The lifting linkage of a mower's deck turns on six pivots. Each needs a journal that a bolt clamps to a plate, so that the lever beside it still turns freely.

- The lever carries a lined composite bush: bore 15, length 9 with its flange, flange diameter 23.
- The plate is 4 or 5 mm thick, with an 8.2 mm hole.
- An M8 × 30 bolt of class 8.8 passes through the plate and the journal into a flange nut 8 mm high. Allow 15 kN of clamping force.
- The lever must not slide off, and needs about 0.5 mm of end play each side.
- Radial load up to 700 N; slow swinging through about 40°.
- Wet grass and fertiliser.
- 1,800 a year.

A bolt's own shank would make a poor journal, and clamping the bush itself would lock the lever. So a sleeve takes the clamping force and the bush turns on it.

It is turned from C45. The journal is 14.98 mm for the 15 mm bush and 10 mm long, which leaves the 9 mm bush 0.5 mm at each end. A collar of 22 × 2 mm at the outer end keeps the lever on. Because the collar is part of the sleeve, there is no loose washer to forget. Plate, sleeve and nut add up to 25 mm at most, so the 30 mm bolt fills its nut.

The bore is 8.2 mm. On the chamfered end face, 15 kN over about 100 mm² is 150 MPa, which C45 bears. The bush sees 700 / (15 × 9) = 5 MPa. Zinc plating protects the running face, but 5 to 8 µm of it adds 0.010 to 0.016 mm to the diameter, and the journal has only 0.02 mm of play in the bush. So 14.98 mm is the size over the zinc, and the journal is turned 0.013 mm smaller, to 14.967 mm, before plating.

The part in FreeCAD (millimetres):

```python
"""Link sleeve. The bolt clamps it against the plate on z = 0; the bush turns on it."""

import FreeCAD as App
import Part
from FreeCAD import Vector

END_PLAY = 0.5
SMALL_BUSH = (15, 17, 9, 23, 1)
SLEEVE_D, SLEEVE_L, COLLAR_D, COLLAR_T = SMALL_BUSH[0] - 0.02, SMALL_BUSH[2] + 2 * END_PLAY, 22, 2
PIN_HOLE = 8.2

r, top = SLEEVE_D / 2, SLEEVE_L + COLLAR_T
corners = [
    (PIN_HOLE / 2, 0),
    (r - 0.5, 0),
    (r, 0.5),
    (r, SLEEVE_L),
    (COLLAR_D / 2, SLEEVE_L),
    (COLLAR_D / 2, top),
    (PIN_HOLE / 2, top),
]
outline = Part.makePolygon([Vector(x, 0, z) for x, z in corners + corners[:1]])
sleeve = Part.Face(outline).revolve(Vector(0, 0, 0), Vector(0, 0, 1), 360)

result = sleeve
Part.show(result)
```
